- Lines the way of a welding torch's cable through a robot's roll joint, and turns with the joint.
- 50 mm must stay clear inside, smooth from end to end.
- Fixed in a steel gear with a 53 mm bore, 47 mm long. The gear's rear face is the datum.
- A 55 mm lip seal runs on the tube 109 to 117 mm behind the datum, at up to 78 rpm, with dust outside.
- A 12 mm wide band clamp grips it 19 mm behind the datum and holds a cable.
- No other load. 3,000 a year.

Bore, gear and seal leave little to choose in diameter: 50 mm inside, 53 in the gear, 55 under the seal. That is a wall of 1.5 mm in the gear and 2.5 mm behind it.

I start from drawn 6061 tube, whose bore is smooth enough for a cable, and turn only the outside and the edges of the bore. Seat and seal track are then cut in one holding and run true to each other. The thick part is 119 mm long, so it ends 2 mm past the seal. The seat enters the gear by 46 mm, 1 mm short of its far end, and is 0.06 mm oversize; with so little load a press fit needs no screw or glue.

A rubber lip with dust under it would groove bare aluminium. Hard anodising, 25 µm thick, gives it a hard track without the weight of a steel tube. About half of the coat grows outward and adds 0.025 mm to the diameter, so the seat is turned to 53.035 mm and the track to 54.975 mm.

Sharp corners at the ends of the bore would chafe the cable. So both are rounded, by 1 mm at the rear and by 0.5 mm in the gear, where the wall is thinner.

The seal goes on over the rear end, where the 0.5 mm chamfer leaves 54 mm. A lip for 55 mm needs a taper from about 51 mm, or it may fold or tear, and the wall is too thin for one. So the seal is fitted over a plug in the tube's mouth that tapers from 51 to 54 mm. The plug fills the bore, so the cable is drawn in afterwards, and has to come out again whenever the seal is changed.

The model, in build123d:

```python
"""Guide tube, along z from its rear end at z = 0. The gear's rear face, the datum, lies at z = 119."""

import math
from collections import namedtuple
from build123d import *

PRESS = 0.06
WAY = {"+X": Vector(1, 0, 0), "-X": Vector(-1, 0, 0), "+Y": Vector(0, 1, 0), "-Y": Vector(0, -1, 0), "+Z": Vector(0, 0, 1), "-Z": Vector(0, 0, -1)}
Turned = namedtuple("Turned", "outside inside lead", defaults=((), 0.5))


def polar(r, angle, at=(0, 0)):
    return at[0] + r * math.cos(math.radians(angle)), at[1] + r * math.sin(math.radians(angle))


def disc(d, at=(0, 0)):
    return [(*at, d / 2)]


def cornered(*corners):
    """The outline through corners (u, v) or (u, v, fillet radius)."""
    if sum(a[0] * b[1] - a[1] * b[0] for a, b in zip(corners, corners[1:] + corners[:1])) < 0:
        corners = corners[::-1]
    points, out = [complex(*c[:2]) for c in corners], []
    for k, p in enumerate(points):
        a, b = p - points[k - 1], points[(k + 1) % len(points)] - p
        a, b = a / abs(a), b / abs(b)
        r = math.copysign(corners[k][2] if len(corners[k]) > 2 else 0, (b / a).imag)
        centre = p + 1j * r * (a + b) / (1 + (b / a).real)
        out.append((centre.real, centre.imag, r))
    return out


def arcs(outline, inset=0):
    """(start, middle, end, centre, turn) of each corner, as complex numbers; turn is 1, -1, or 0 where it is sharp."""
    centres = [complex(*c[:2]) for c in outline]
    if len(outline) == 1:
        c, r = centres[0], outline[0][2] - inset
        return [(c + r, c - r, c + r, c, 1)]
    normals, out = [], []
    for k, c in enumerate(centres):
        step = c - centres[k - 1]
        lean = (outline[k - 1][2] - outline[k][2]) / abs(step)
        normals.append(step / abs(step) * complex(lean, -math.sqrt(max(1 - lean * lean, 0))))
    for c, (_, _, radius), a, b in zip(centres, outline, normals, normals[1:] + normals[:1]):
        turn, r = math.copysign(1, radius or (b / a).imag), radius - inset
        if r * turn < 1e-6:
            p = c + r * (a + b) / max(1 + (b / a).real, 1e-6)
            out.append((p, p, p, p, 0))
        else:
            swept = turn * math.degrees(math.atan2((b / a).imag, (b / a).real)) % 360
            out.append((c + r * a, c + r * a * complex(*polar(1, turn * swept / 2)), c + r * b, c, turn))
    return out


def xyz(axis, level, u, v):
    return Vector({"X": (level, u, v), "Y": (u, level, v), "Z": (u, v, level)}[axis[-1]])


def sketch(outline, axis="Z", level=0, inset=0):
    """The outline as a face square to an axis."""
    at = lambda p: xyz(axis, level, p.real, p.imag)
    if len(outline) == 1:
        return Face(Wire.make_circle(outline[0][2] - inset, Plane(xyz(axis, level, *outline[0][:2]), z_dir=WAY["+" + axis[-1]])))
    corners, edges = arcs(outline, inset), []
    for (start, middle, end, _, turn), following in zip(corners, corners[1:] + corners[:1]):
        if turn:
            edges.append(Edge.make_three_point_arc(at(start), at(middle), at(end)))
        if abs(following[0] - end) > 1e-5:
            edges.append(Edge.make_line(at(end), at(following[0])))
    return Face(Wire(edges))


def prism(outline, axis, start, end, draft=0, edge=0, inset=0):
    """The outline extruded along an axis, with draft toward its end and a radius on the end's edges."""
    with BuildPart() as p:
        if draft:
            loft([sketch(outline, axis, start, inset), sketch(outline, axis, end, inset + abs(end - start) * math.tan(math.radians(draft)))], ruled=True)
        else:
            extrude(sketch(outline, axis, start, inset), end - start, WAY["+" + axis[-1]])
        if edge:
            fillet([e for e in p.edges() if all(abs((e @ t).dot(WAY["+" + axis[-1]]) - end) < 1e-4 for t in (0, 0.5))], edge)
    return p.part


def pocket(*args, **sizes):
    add(prism(*args, **sizes), mode=Mode.SUBTRACT)


def contour(steps, lead, inside=False):
    """(radius, z) along one side of a turned piece, with a lead-in on each free edge but those of narrow grooves."""
    out, side, starts = [], -1 if inside else 1, [0, *(z for _, z in steps)]
    narrow = [0 < k < len(steps) - 1 and z - starts[k] <= 2 and side * (steps[k - 1][0] - d) > 0 < side * (steps[k + 1][0] - d) for k, (d, z) in enumerate(steps)]
    for k, (d, end) in enumerate(steps):
        for other, z, way in ((k - 1, starts[k], 1), (k + 1, end, -1)):
            rise = 2 * lead if not 0 <= other < len(steps) else 0 if narrow[other] else side * (d - steps[other][0]) / 2
            c = round(min(lead, 0.65 * rise), 1)
            out += [(d / 2 - side * c, z), (d / 2, z + way * c)][::way] if c > 0 else [(d / 2, z)]
    return out


def turn(piece):
    bore = contour(piece.inside, piece.lead, True) if piece.inside else [(0, 0), (0, piece.outside[-1][1])]
    revolve(sketch(cornered(*contour(piece.outside, piece.lead), *bore[::-1]), "Y"), Axis.Z)


TORCH_BORE, GUIDE_TUBE_D, GUIDE_TUBE_X, GUIDE_SEAT_D = 50, 55, 38, 53
ROLL_GEAR_X = 157
ROLL_GEAR_L = 47
GUIDE_TUBE = Turned([(GUIDE_TUBE_D, ROLL_GEAR_X - GUIDE_TUBE_X), (GUIDE_SEAT_D + PRESS, ROLL_GEAR_X + ROLL_GEAR_L - 1 - GUIDE_TUBE_X)])  # the seal goes on over a tapered plug in the rear end
BORE_ROUNDING = (1, 0.5)  # radii at the bore's rear and front end, over which the cable runs

with BuildPart() as p:
    turn(GUIDE_TUBE)
    pocket(disc(TORCH_BORE), "Z", 0, GUIDE_TUBE.outside[-1][1])
    for end, r in zip((0, -1), BORE_ROUNDING):
        fillet(p.faces().sort_by(Axis.Z)[end].inner_wires()[0].edges(), r)

result = p.part
```
